- Small round cap that closes the hip screw's well on a toy robot's leg. The screw must stay reachable for service, yet must never fall out if it works loose.
- Datum: hip axis, z = 0 at the flat pad on the leg, 11.6 mm across, outward positive.
- Well in the pad: 8.87 mm in diameter at its mouth, narrowing to 8.84 mm at 1.4 mm deep.
- Screw: washer 8 mm across, its top at z = -2.2. The head is 4.4 mm across and tapers from z = -1.1 to 2.9 mm across at z = -0.3.
- The leg and cap swing ±10 degrees round the screw, which stands still; they must not rub.
- Tool: cross-head driver with a 3 mm shank.
- Handled by children: no sharp edge.
- Quantity: 200,000 a year.

A plain disc would hide the screw for good, and an open well would let it drop out. The answer is a cap with a hole smaller than the head: 3.4 mm passes the 3 mm driver but not the 4.4 mm head. A loose screw rises about 0.6 mm before its tapered head meets the hole's edge.

Underneath, a ring 1.4 mm deep and 8.7 mm outside centres the cap in the well while the glue sets. It has 0.07 mm a side at its tip. A ring of 8.8 mm would have only 0.02 mm there, less than two mouldings vary, so some caps would jam before they seat. Its inside is 6.8 mm, clear of the head, and it ends 0.8 mm above the washer. The head itself stays 0.3 mm below the cap, so nothing rubs as the leg swings.

The disc is 11 mm across, just inside the pad, with a rounded rim. It thickens from 1 mm at the edge to 1.3 mm round the hole. I mould it in ABS, which takes glue well. All its faces draw along the axis.

CAD program (FreeCAD, mm):

```python
"""Hip cap. A driver reaches the hip screw through it, and the screw can't fall out."""

import FreeCAD as App
import Part
from FreeCAD import Vector

PLAY = 0.1
SNUG = 0.05  # clearance a side where one moulding locates another
HIP_CAP_D = 11
DRIVER = 3.4
DISC = 1
HIP_WELL = 8.8


def turned(points):
    """A polygon of (along, radius) turned about Z. Its seam lies toward +X."""
    spots = [Vector(radius, 0, along) for along, radius in points]
    face = Part.Face(Part.makePolygon([*spots, spots[0]]))
    return face.revolve(Vector(0, 0, 0), Vector(0, 0, 1), 360)


cap = turned([(0, DRIVER / 2), (0, HIP_WELL / 2 - 1), (-1.4, HIP_WELL / 2 - 1), (-1.4, HIP_WELL / 2 - SNUG), (0, HIP_WELL / 2 - SNUG), (0, HIP_CAP_D / 2), (DISC, HIP_CAP_D / 2 - 0.4), (DISC + 0.3, DRIVER / 2 + PLAY)])
rim = [e for e in cap.Edges if isinstance(e.Curve, Part.Circle) and abs(e.CenterOfMass.z - DISC) < 1e-4]
cap = cap.makeFillet(0.7, rim)

result = cap
Part.show(result)
```
